Two copper bars in a test terminal are bridged by a sliding link. This is its upper half, pressed down on both bars by one screw. Datum: the middle of the gap, at the bars' top face.
- The bars end at x ±2.35 and are 6.6 mm wide. Their tops may differ by 0.05 mm.
- An M3 screw at x 0 presses through a 5.5 mm washer with 1,170 N; a brass nut below the bars takes the pull and carries most of the 41 A.
- Loosened, the link slides to x −8 and back, riding onto the right-hand bar again.
- The left bar has a slot, 3.2 mm wide, from its end to x −12.3. The link must stay square in it and stop at its end when open.
- Overlap at least 2.5 mm on each bar.
- Chamber: 7.1 mm across, x −13.4 to 5.3.
- 500,000 a year.

The screw pushes in the middle of a 4.7 mm gap, so this plate is a small beam. Half the force, 585 N, on an arm of about 1.1 mm, over the 1.3 mm³ left beside the hole, makes some 500 MPa. Brass would bend. I use 16MnCr5 strip, 1.5 mm thick, blanked, coined and pierced, then case hardened and zinc plated.

At 10.5 × 6.6 mm the plate overlaps each bar by 2.9 mm. Lead-ins, 0.8 mm long and 0.6 mm high, let its end ride up onto the right-hand bar; 2.1 mm of flat remains to bear.

A key, 3 mm wide and 0.5 mm deep, is pushed down from the top face and runs in the slot with 0.1 mm a side. So short a key could turn some 12° there by itself; together with the chamber's walls, 0.25 mm from the plate's sides, it keeps the plate square to about 2.5°. Its far edge lies 4.3 mm from the screw, so it meets the slot's end after exactly 8 mm.

CAD program (CadQuery, mm):

```python
"""Link plate."""

import cadquery as cq

BAR_W = 6.6
FORK_SLOT = 3.2
LINK_L = 10.5
PLATE_T = 1.5
PLATE_R = 1
LEAD_L, LEAD_H = 0.8, 0.6  # the plate's end rides onto the right-hand bar
KEY_X, KEY_L, KEY_W, KEY_H, KEY_R = -3.4, 1.8, 3, 0.5, 0.3  # with the chamber's walls, keeps the link square in the left bar's slot, whose end stops the open link


def rhombus(wide, high):
    """Set on a corner, it cuts a bevel of these sizes."""
    return cq.Workplane("XZ").polyline([(-wide, 0), (0, -high), (wide, 0), (0, high)]).close()


def plate_blank():
    """The link plate as coined, before it is pierced."""
    plate = (
        cq.Workplane("XY")
        .box(LINK_L, BAR_W, PLATE_T, centered=(True, True, False))
        .edges("|Z")
        .fillet(PLATE_R)
    )
    lead = rhombus(LEAD_L, LEAD_H).extrude(BAR_W, both=True)
    for x in (LINK_L / 2, -LINK_L / 2):
        plate = plate.cut(lead.translate((x, 0, 0)))

    # The key is pushed a third of the way through from above
    key = (
        cq.Workplane("XY")
        .box(KEY_L, KEY_W, KEY_H, centered=(True, True, False))
        .edges("|Z")
        .fillet(KEY_R)
        .translate((KEY_X, 0, -KEY_H))
    )
    return plate.union(key).cut(key.translate((0, 0, PLATE_T)))


plate = plate_blank().faces(">Z").workplane(origin=(0, 0, 0)).hole(FORK_SLOT)

result = plate
```
